When a turntable's cradle overruns its tilt, a block on its cheek must strike a cushioned pin in the yoke, one block for each direction. Take the cheek's outer face and the tilt axis as datum. With the cradle level, the pin is 74 mm straight below the axis; its cushion is 24 mm across and spans 5 to 20 mm from the face. The cheek, cast aluminium, offers two M6 threads at 70 and 90 mm radius and an 8 mm reamed hole between them, on lines 81° either side of straight down. Contact should come between 63° and 67° of tilt. A 114 mm shaft flange lies inside, and the yoke is 24 mm from the face. Allow 2 kN. Production is 60 a year.

The angle of contact sets the width. A block 16 mm wide and a 24 mm cushion touch when their centres are 20 mm apart across the block, and asin(20/74) is 15.7°. From 81° that leaves 65.3°, inside the window.

Height is 20 mm, level with the cushion's far end, so its whole 15 mm is used and 4 mm remains to the yoke. Length is 36 mm along the radius. That covers both screws, stays 5 mm clear of the shaft's flange and puts the contact, at 71 mm radius, on the flat side.

The dowel takes the blow: 2 kN over an 8 mm pin is 40 MPa in shear. The two M6 screws, with heads sunk 7 mm, resist tipping, and their grip resists the twist from a blow 9 mm inside the dowel. Tipping is 2 kN x 12.5 mm = 25 N m over half the 16 mm base, or about 1.6 kN each. The block is milled from C45 bar in two holdings, tumbled and nickel plated.

The model, in CadQuery:

```python
"""Pitch dog, drawn from the dowel's centre on the cheek's outer face, 80 mm from the tilt axis. X runs outward along the radius, Z away from the cheek."""

import cadquery as cq

CLEARANCE = {3: 3.4, 4: 4.5, 5: 5.8, 6: 6.6, 8: 9, 10: 11}
COUNTERBORE = {3: 6, 4: 8, 5: 9, 6: 10.5, 8: 14, 10: 17.5}
DOG_L = 36
DOG_W = 16
DOG_H = 20
DOG_PITCH = 20

BLOCK_R = 3
SCREW = 6
SCREW_HEAD = 7  # depth of a counterbore
DOWEL = 8  # takes the blow
DOWEL_DEPTH = 11

piece = (
    cq.Workplane("XY")
    .box(DOG_L, DOG_W, DOG_H, centered=(True, True, False))
    .edges("|Z")
    .fillet(BLOCK_R)
)

# screws
piece = (
    piece.faces(">Z")
    .workplane(origin=(0, 0, DOG_H))
    .rarray(DOG_PITCH, 1, 2, 1)
    .cboreHole(CLEARANCE[SCREW], COUNTERBORE[SCREW], SCREW_HEAD)
)

# dowel: drilled 0.2 under size and 1 deeper, then reamed
drilled = cq.Workplane("XY").circle((DOWEL - 0.2) / 2).extrude(DOWEL_DEPTH + 1)
reamed = cq.Workplane("XY").circle(DOWEL / 2).extrude(DOWEL_DEPTH)

result = piece.cut(drilled).cut(reamed)
```
